- Fixes a robot's smoked, see-through face panel to the head and hides everything behind it except the lit screen.
- Datum: centre of the face, x across, y up.
- Panel: ellipse 219 × 157.4, with two 1.5 microphone holes at (±30, 64).
- Behind it: a flat ledge with an opening of 166.6 × 101.6 for the display, and 2 mm sound holes behind the microphone holes.
- The display is bonded to the panel through a clear film, 159 × 90 and 0.5 thick.
- A camera looks out at (0, 63) through a lens opening of 3.6.
- Hangs on it: panel and display, about 0.18 kg.
- 20,000 a year.

One piece can both hold and mask, so this is a black double-sided foam tape. Its outline is the panel's own ellipse, which leaves no bright edge.

It is 0.5 mm thick, like the clear film, so the panel lies flat over both. Foam also evens out small errors of the moulded ledge. About 10,000 mm² of it lies on the ledge; for a weight of 1.8 N that is ample.

The window is 160 × 91 mm, 0.5 mm clear of the film on each side. It is smaller than the ledge's opening, so the tape also covers the gap round the display.

The camera gets a 5 mm hole, larger than its lens. The microphone holes are 3.2 mm, so that no adhesive edge creeps into the sound path. All of this is flat and is cut in one stroke on a steel-rule die, with no tool dearer than that.

CAD program (CadQuery, mm):

```python
"""Face tape."""

import cadquery as cq

FACE_A = 109.5
FACE_B = 78.7
TAPE = 0.5
WINDOW = (160, 91)  # in the tape that masks the panel
CAMERA_WINDOW = 5
MIC_WINDOW = 3.2
CAMERA_Y = 63
MICS = [(-30, 64), (30, 64)]

window = cq.Workplane("XY").rect(*WINDOW).extrude(TAPE).edges("|Z").fillet(1)

tape = (
    cq.Workplane("XY")
    .ellipse(FACE_A, FACE_B)
    .pushPoints(MICS)
    .circle(MIC_WINDOW / 2)
    .pushPoints([(0, CAMERA_Y)])
    .circle(CAMERA_WINDOW / 2)
    .extrude(TAPE)
    .cut(window)
)

result = tape
```
